Fixed foot and drum of a painting robot; it holds the waist drive. Datum: waist axis, underside z = 0, front −y.

- Below: column with M16 threads at (±140, ±140) and 10 mm dowels at (−113, −150) and (113, 150).
- Top: reducer carrier, 130 mm across, on z = 216; eight M8 threads on 104 mm. Its input runs in a 78 mm bearing, z = 186 to 196.
- A lip seal turns round the top on a hardened ring, bore 155, 19 mm wide.
- Gear case against z = 186, on 6 mm dowels at (−53.5, 48.2) and (40, −90). From it hangs a 110 mm square motor at y = −76.5, down to z = 4, its corners 140 mm from the axis.
- Rear: connector plate, 166 × 144 mm, at y = 170, centred on z = 98.
- Underside: a lid 320 mm across closes the drum, on a gasket, with twelve M5 screws on 306 mm.
- Inside, against z = 186: a socket bracket, with M5 screws at (±59.5, 70) and (±72.5, 70).
- Earth terminals: M4 inside at (104, 0), against z = 186; M6 outside on the rear face, at x = 60, z = 13.
- Grease goes in from above at (−118, 0), under an M10x1 plug, and down into the gear case.
- A steel finger on the turret, at radius 122 to 137 and down to z = 208, must be stopped at ±172° against 18 kN.
- Inside kept 10 kPa above a solvent booth; 300 a year.

This piece never moves, so weight costs no drive torque, and it must take a hard blow. Ductile iron suits both. At 300 a year a cored sand casting gives drum, foot and connector box in one piece.

- **Drum:** the motor's corners set its inside, about 143 mm in radius at the motor's flange. The wall is about 10 mm.
- **Deck:** 30 mm thick in the middle. The carrier's eight screws go in from below, with their heads sunk clear of the gear case.
- **Boss:** turned to 155.08 mm, so that the seal's ring presses on.
- **Stop:** one block, 19 mm high, stands at the front. The finger meets one side at +172° and the other at −172°.
- **Dowels:** in each pair one hole is a slot that points at the other, so small errors in their distance don't jam the joint.
- **Foot:** 336 mm square and 22 mm thick, with 25 mm pads at the screws. Four M12 threads take eye bolts.

The part in build123d (millimetres):

```python
"""Base."""

import math
from collections import namedtuple
from functools import cache
from build123d import *

DRAFT = 1.2  # on the walls of sand castings
STOCK = 3  # on machined faces of castings
LEAD = 0.5  # lead-in chamfers
DRILL_POINT = 0.3  # the length of a 118 degree point, as a share of the drill
FIT = 0.04  # a dowel's slot is so much wider than the dowel
GASKET = 1
Metric = namedtuple("Metric", "pitch drill clear head counterbore socket")
METRIC = {3: Metric(0.5, 2.5, 3.4, 5.5, 6, 2.5), 4: Metric(0.7, 3.3, 4.5, 7, 8, 3), 5: Metric(0.8, 4.2, 5.5, 8.5, 10, 4), 6: Metric(1, 5, 6.6, 10, 11, 5),
          8: Metric(1.25, 6.8, 9, 13, 14, 6), 10: Metric(1.5, 8.5, 11, 16, 18, 8), 12: Metric(1.75, 10.2, 13.5, 18, 20, 10), 16: Metric(2, 14, 18, 24, 30, 0)}
Seat = namedtuple("Seat", "plane d depth lead", defaults=[LEAD])
Port = namedtuple("Port", "plane d pitch depth spot height run", defaults=[0, 0, 0])
Screws = namedtuple("Screws", "plane spots m grip length sunk through wide head", defaults=[0, 0, 0, "cap"])
FLAT_HEAD_D = 2.24
Pins = namedtuple("Pins", "plane spots d length")
PIN_FLOAT = 0.5  # in the piece that is put over a pair of dowels, the first has a slot that points at the second: so much room each way


def at_y(y, x=0, z=0, way=-1):
    return Plane((x, y, z), x_dir=(-way, 0, 0), z_dir=(0, way, 0))


def at_z(z, x=0, y=0, way=1):
    return Plane((x, y, z), x_dir=(way, 0, 0), z_dir=(0, 0, way))


def flipped(plane):
    return Plane(plane.origin, x_dir=-plane.x_dir, z_dir=-plane.z_dir)


def polar(r, angle, x=0, y=0):
    return x + r * math.cos(math.radians(angle)), y + r * math.sin(math.radians(angle))


def ring(pcd, count, start=0):
    return [polar(pcd / 2, start + 360 * k / count) for k in range(count)]


def box_outline(x0, x1, y0, y1, r):
    return [(x0 + r, y0 + r, r), (x1 - r, y0 + r, r), (x1 - r, y1 - r, r), (x0 + r, y1 - r, r)]


def square(size, r):
    return box_outline(-size / 2, size / 2, -size / 2, size / 2, r)


def turned_over(outline):
    """An outline as it is seen from the other side."""
    return [(-x, y, r) for x, y, r in outline[::-1]]


def normals(outline):
    """An outline is a belt round circles (x, y, r), anticlockwise. These are the outward angles of its straight runs."""
    return [math.degrees(math.atan2(b[1] - a[1], b[0] - a[0]) - math.acos((a[2] - b[2]) / math.dist(a[:2], b[:2]))) for a, b in zip(outline, outline[1:] + outline[:1])]


def inset(outline, by, least=2):
    """The outline moved inward; no corner becomes sharper than least."""
    if len(outline) == 1:
        return [(*outline[0][:2], outline[0][2] - by)]
    out, n = [], normals(outline)
    for k, (x, y, r) in enumerate(outline):
        half, short = (n[k] - n[k - 1]) % 360 / 2, max(least - (r - by), 0)
        out.append((*polar(-short / math.cos(math.radians(half)), n[k - 1] + half, x, y), least) if short else (x, y, r - by))
    return out


def shape_of(outline):
    """The face inside an outline."""
    if len(outline) == 1:
        return Face(Wire.make_circle(outline[0][2], Plane(origin=outline[0][:2])))
    edges, n = [], normals(outline)
    for k, (x, y, r) in enumerate(outline):
        after = outline[(k + 1) % len(outline)]
        edges.append(Edge.make_three_point_arc(*(polar(r, n[k - 1] + (n[k] - n[k - 1]) % 360 * f, x, y) for f in (0, 0.5, 1))))
        edges.append(Edge.make_line(polar(r, n[k], x, y), polar(after[2], n[k], *after[:2])))
    return Face(Wire(edges))


def slab(plane, outline, height, draft=0, edge=0):
    """An outline raised from a plane, with draft and a rounded top edge. A negative height goes the other way."""
    if height < 0:
        plane, outline, height = flipped(plane), turned_over(outline), -height
    with BuildPart() as block:
        extrude(shape_of(outline), amount=height, taper=draft)
        if edge:
            fillet(block.faces().sort_by(Axis.Z)[-1].edges(), edge)
    return block.part.moved(plane.location)


def half_section(points):
    """The sketch of a round body: corners (r, z), or (r, z, fillet radius)."""
    with BuildSketch(Plane.XZ) as sketch:
        Polygon(*(p[:2] for p in points), align=None)
        for r, z, *rounding in points:
            if rounding:
                fillet(sketch.vertices().sort_by_distance((r, z, 0))[0], rounding[0])
    return sketch.sketch


def round_body(plane, points):
    with BuildPart() as body:
        revolve(half_section(points), Axis.Z)
    return body.part.moved(plane.location)


def rod(plane, d, length):
    return Solid.make_cylinder(d / 2, abs(length), plane if length > 0 else flipped(plane))


def seat_cut(seat):
    r = seat.d / 2
    mouth = [(r, -seat.lead), (r + seat.lead, 0)] if seat.lead else [(r, 0)]
    return round_body(seat.plane, [(0, 0), (0, -seat.depth), (r, -seat.depth), *mouth])


def thread_depth(screws):
    return screws.through or math.ceil(screws.length - screws.grip + 1.5 * METRIC[screws.m].pitch)


def drill_depth(screws):
    return screws.through or thread_depth(screws) + 2 * METRIC[screws.m].pitch


def spots_of(screws, lift=0):
    return [screws.plane.location * Pos(x, y, lift) for x, y in screws.spots]


def cut(*tools):
    """Takes these solids from the piece that is being built."""
    add(list(tools), mode=Mode.SUBTRACT)


def blend(builder, solids, radius, above=-math.inf):
    """Adds these solids to a casting, with a fillet where they meet it."""
    add(solids)
    fillet([edge for edge in builder.edges(Select.NEW) if edge.bounding_box().max.Z > above], radius)


def faced(plane, size=1000):
    """All that lies over a machined face."""
    return Solid.make_box(size, size, size / 2, plane.shift_origin(plane.from_local_coords((-size / 2, -size / 2))))


def tapped(*sets):
    for s in sets:
        deep, drill = thread_depth(s), METRIC[s.m].drill / 2
        foot = [(0, -deep)] if s.through else [(drill, -deep), (drill, -drill_depth(s)), (0, -drill_depth(s))]
        hole = round_body(Plane.XY, [(0, 0), (s.m / 2, 0), (s.m / 2, -deep), *foot])
        cut(*(hole.moved(spot) for spot in spots_of(s)))


def cleared(*sets):
    for s in sets:
        r, big, top = METRIC[s.m].clear / 2, (s.wide or METRIC[s.m].counterbore) / 2, s.grip + s.sunk
        cone = FLAT_HEAD_D * s.m / 2
        seat = [(r, top - cone + r), (cone, top)] if s.head == "flat" else [(r, s.grip), *([(big, s.grip), (big, top)] if s.sunk else [])]
        hole = round_body(Plane.XY, [(0, -GASKET), (r, -GASKET), *seat, (0, top)])
        cut(*(hole.moved(spot) for spot in spots_of(s)))


def ported(*ports):
    cut(*(rod(p.plane.offset(1), p.d, -p.depth - 1) for p in ports))
    if spots := [rod(p.plane, p.spot, p.height) for p in ports if p.spot]:
        cut(*spots)
    for plane, d, run in ((p.plane, p.d - p.pitch, p.run) for p in ports if p.run):
        cut(round_body(plane, [(0, 0), (d / 2, 0), (d / 2, -run), (0, -run - DRILL_POINT * d)]))


def pin_depth(pins):
    return pins.length / 2 + 0.5


def doweled(pins):
    cut(*(rod(Plane(spot), pins.d, 2 * pin_depth(pins)) for spot in spots_of(pins, -pin_depth(pins))))


def slot_and_hole(pins):
    """What goes over a pair of dowels: the outline of the first one's slot, and the second dowel alone."""
    slotted, held = (Vector(spot) for spot in pins.spots)
    ends = [slotted + (held - slotted).normalized() * way * PIN_FLOAT for way in (-1, 1)]
    return [(end.X, end.Y, (pins.d + FIT) / 2) for end in ends], pins._replace(spots=pins.spots[1:])


def located(pins):
    slot, hole = slot_and_hole(pins)
    cut(slab(pins.plane, slot, pin_depth(pins)))
    doweled(hole)


Reducer = namedtuple("Reducer", "flange_d flange_t body_d back front out_d out bore")
J1_UNIT = Reducer(181, 16, 150, -28, 27, 130, 32, 64)
Lip = namedtuple("Lip", "d od w")
J1_SEAL = Lip(165, 185, 8)
J1_TRACK = Lip(155, J1_SEAL.d, 19)
TRACK_GRIP = 0.08
Bearing = namedtuple("Bearing", "d od w ball_d balls")
J1_BEARING = Bearing(60, 78, 10, 4.5, 28)
PLUG_D, PLUG_PITCH, PLUG_L = 10, 1, 8  # DIN 908 and DIN 906, M10x1
FOOT_WASHER = Lip(17, 30, 3)
EARTH_WASHER = Lip(4.6, 7.6, 0.9)
TERMINAL_WASHER = Lip(6.6, 11.8, 1.6)
Lug = namedtuple("Lug", "m w t end tube barrel wire")
LUG, TERMINAL_LUG = Lug(4, 8, 1.6, 14, 4.2, 7, 2.6), Lug(6, 10, 1.7, 18, 5.5, 8, 3.8)  # ring terminals for 2.5 and 6 mm2


def lean(height):
    return height * math.tan(math.radians(DRAFT))


def swung(outline, angle, y=0, z=0):
    """An outline turned about its origin, which is then put at (y, z)."""
    return [(*polar(v, angle + 90, *polar(u, angle, y, z)), r) for u, v, r in outline]


def grease_way(plane, run):
    """A drilled passage under a plug."""
    return Port(plane, PLUG_D, PLUG_PITCH, PLUG_L + 2, run=run)


PEDESTAL_TOP = 20
LID_D = 320
LID_T = 3
BOLT_SQUARE, FOOT_W, FOOT_R, FOOT_T, FOOT_PAD = 280, 336, 28, 22, 25
DOWEL_HOLE, LIFT_HOLE, DOWEL_D, DOWEL_L = (113, 150), (150, 113), 10, 30
CORNER_PAD = [(*LIFT_HOLE, 13), (BOLT_SQUARE / 2, BOLT_SQUARE / 2, 24), (*DOWEL_HOLE, 13)]
DOWEL_HOLES, LIFT_HOLES = ([(sx * x, sy * y) for sx in (-1, 1) for sy in (-1, 1)] for x, y in (DOWEL_HOLE, LIFT_HOLE))
DRUM_R, DRUM_H, DRUM_WALL, DECK_T = 156, 200, 10, 12
DRUM_PADS, MARK_PAD_H = [box_outline(-17, 17, -143, -93, 5), box_outline(-140, -93, -17, 17, 5)], 6
BOSS_TOP, DECK_BORE = 219, J1_BEARING.od
J1_STOP_ANGLE, J1_BLOCK_RADII, J1_BLOCK_H = 172, (116, 143), 19
FINGER_TIP = 16
BLOCK_SIDE = swung([(-FINGER_TIP / 2 - 2, r, 2) for r in J1_BLOCK_RADII], J1_STOP_ANGLE)
J1_BLOCK = [*BLOCK_SIDE, *turned_over(BLOCK_SIDE)]
PLUG_BOX, PLUG_BOX_H, PLUG_FACE = box_outline(-92, 92, 100, 176, 8), 178, 170
PLUG_MID = 98
PLUG_WINDOW = box_outline(-68, 68, -56, 56, 10)
PLUG_PLATE_T = 4
BRACKET_Y = 88
BRACKET_T = PLUG_PLATE_T
EAR_X = 66
EAR_HOLE = 18
EAR_PITCH = 13
EAR_PADS = [[(side * EAR_X + way * EAR_PITCH / 2, BRACKET_Y - EAR_HOLE, 8) for way in (-1, 1)] for side in (-1, 1)]
EARTH_BOSS = (104, 0, 9)
MODULE = 1.5
PINION_TEETH = 24
WHEEL_TEETH = 78
J1_CENTRES = MODULE * (PINION_TEETH + WHEEL_TEETH) / 2
GEAR_PAD_Z = 186
GREASE_X = -118
GEAR_CASE = [(0, 0, 80), (GREASE_X, 0, 14), (-46, -J1_CENTRES - 46, 8), (46, -J1_CENTRES - 46, 8)]
J1_PLANE = at_z(BOSS_TOP - 3 + J1_UNIT.out, way=-1)  # the carrier stands on the base, the case turns
PLUG_PLANE = at_y(PLUG_FACE, z=PLUG_MID, way=1)
CARRIER_SEAT = Seat(at_z(BOSS_TOP), J1_UNIT.out_d, 3)
DECK_HOLE = Seat(at_z(BOSS_TOP - CARRIER_SEAT.depth), DECK_BORE, BOSS_TOP - CARRIER_SEAT.depth - GEAR_PAD_Z)
J1_INLET = grease_way(at_z(DRUM_H + MARK_PAD_H, GREASE_X), DRUM_H + MARK_PAD_H - GEAR_PAD_Z + 2)
FOOT_BOLTS = Screws(at_z(0), ring(BOLT_SQUARE * math.sqrt(2), 4, 45), 16, FOOT_PAD + FOOT_WASHER.w, 45, through=PEDESTAL_TOP)
LID_SCREWS = Screws(at_z(0, way=-1), ring(LID_D - 14, 12, 15), 5, GASKET + LID_T, 12)
EARTH_SCREW = Screws(at_z(GEAR_PAD_Z, *EARTH_BOSS[:2], -1), [(0, 0)], LUG.m, LUG.t + EARTH_WASHER.w, 8)
TERMINAL_SCREW = Screws(at_y(PLUG_FACE, 60, 13, 1), [(0, 0)], TERMINAL_LUG.m, TERMINAL_LUG.t + TERMINAL_WASHER.w, 12)  # the outside earth, under the plate
BRACKET_SCREWS = Screws(at_z(GEAR_PAD_Z, way=-1), [spot[:2] for pad in EAR_PADS for spot in pad], 5, BRACKET_T, 10)
DOWEL_SPOTS = [DOWEL_HOLES[0], DOWEL_HOLES[-1]]
FOOT_PINS = Pins(at_z(0), DOWEL_SPOTS, DOWEL_D, DOWEL_L)  # they stand in the pedestal; the first one's slot lies in the foot's underside
LIFT_THREADS = Screws(at_z(FOOT_PAD), LIFT_HOLES, 12, 0, 20, through=FOOT_PAD)  # for four eye bolts DIN 580 M12, by which the robot is slung
CARRIER_SCREWS = Screws(J1_PLANE.offset(J1_UNIT.out), ring(104, 8, 22.5), 8, 21, 35, sunk=12)
GEAR_CASE_SCREWS = Screws(at_z(GEAR_PAD_Z, way=-1), [*(polar(72, -30 + 48 * k) for k in range(6)), (-GREASE_X - 16, -12)], 6, 23, 35, sunk=7)
GEAR_CASE_PINS = Pins(at_z(GEAR_PAD_Z), [polar(72, 138), (40, -90)], 6, 16)  # they set the gears' centre distance
PLATE_SCREWS = Screws(PLUG_PLANE, [(x, y) for x in (-76, 0, 76) for y in (-64, 0, 64) if x or y], 5, GASKET + PLUG_PLATE_T, 12)


def quarter_turns(shape):
    return [shape.rotate(Axis.Z, 90 * k) for k in range(4)]


@cache
def base_skin():
    boss = J1_TRACK.d / 2 + STOCK
    with BuildPart() as skin:
        add(slab(at_z(-STOCK), square(FOOT_W, FOOT_R), FOOT_T + STOCK, 2, 3))
        blend(skin, quarter_turns(slab(at_z(FOOT_T - 4), CORNER_PAD, FOOT_PAD - FOOT_T + 6, 3)), 2)
        revolve(half_section([(0, 10), (DRUM_R + 7.5, 10), (DRUM_R + 7.5, FOOT_T - 0.5), (DRUM_R, FOOT_T + 0.5, 6), (DRUM_R - lean(DRUM_H), DRUM_H, 8),
                              (boss + 0.6, DRUM_H), (boss, BOSS_TOP + STOCK), (0, BOSS_TOP + STOCK)]), Axis.Z)
        blend(skin, [slab(at_z(DRUM_H - 2), pad, MARK_PAD_H + 2, 5, 2) for pad in DRUM_PADS], 1.5)
        add(slab(at_z(DRUM_H), J1_BLOCK, J1_BLOCK_H, DRAFT, 1))
        blend(skin, slab(at_z(-STOCK), PLUG_BOX, PLUG_BOX_H + STOCK, DRAFT, 5), 4, FOOT_PAD + 5)
    return skin.part


@cache
def base_room():
    r, deck = DRUM_R - DRUM_WALL, DRUM_H - DECK_T
    with BuildPart() as room:
        revolve(half_section([(0, -STOCK), (r + 0.5, -STOCK), (r - lean(deck - FOOT_T), deck, 3), (0, deck)]), Axis.Z)
        cut(*(slab(at_z(GEAR_PAD_Z - STOCK), pad, 20) for pad in (inset(GEAR_CASE, -1), [EARTH_BOSS], *EAR_PADS)))
        add(rod(at_z(GEAR_PAD_Z - 10), DECK_BORE - 2 * STOCK, BOSS_TOP + STOCK - GEAR_PAD_Z + 10))
        add(slab(PLUG_PLANE.offset(8), PLUG_WINDOW, -78))
        add(slab(PLUG_PLANE.offset(-17), inset(PLUG_WINDOW, -11), -56))
    return room.part


with BuildPart() as base:
    add(base_skin())
    cut(base_room())
    cut(faced(at_z(0, way=-1)), faced(at_z(BOSS_TOP)))
    cut(faced(PLUG_PLANE))
    cut(*quarter_turns(slab(at_z(FOOT_PAD), inset(CORNER_PAD, -1), STOCK)))
    cut(*(slab(at_z(GEAR_PAD_Z), inset(pad, -2), -STOCK - 1) for pad in (GEAR_CASE, [EARTH_BOSS], *EAR_PADS)))
    r = (J1_TRACK.d + TRACK_GRIP) / 2
    cut(round_body(Plane.XY, [(r, DRUM_H), (r + 6, DRUM_H), (r + 6, BOSS_TOP), (r - LEAD, BOSS_TOP), (r, BOSS_TOP - LEAD)]))
    cut(seat_cut(CARRIER_SEAT), seat_cut(DECK_HOLE))
    cleared(FOOT_BOLTS, CARRIER_SCREWS)
    tapped(GEAR_CASE_SCREWS, PLATE_SCREWS, LID_SCREWS, EARTH_SCREW, TERMINAL_SCREW, BRACKET_SCREWS, LIFT_THREADS)
    located(GEAR_CASE_PINS)
    located(FOOT_PINS)
    ported(J1_INLET)
    with Locations(*DOWEL_HOLES):
        Hole(DOWEL_D / 2, FOOT_PAD + 1)

result = base.part
```
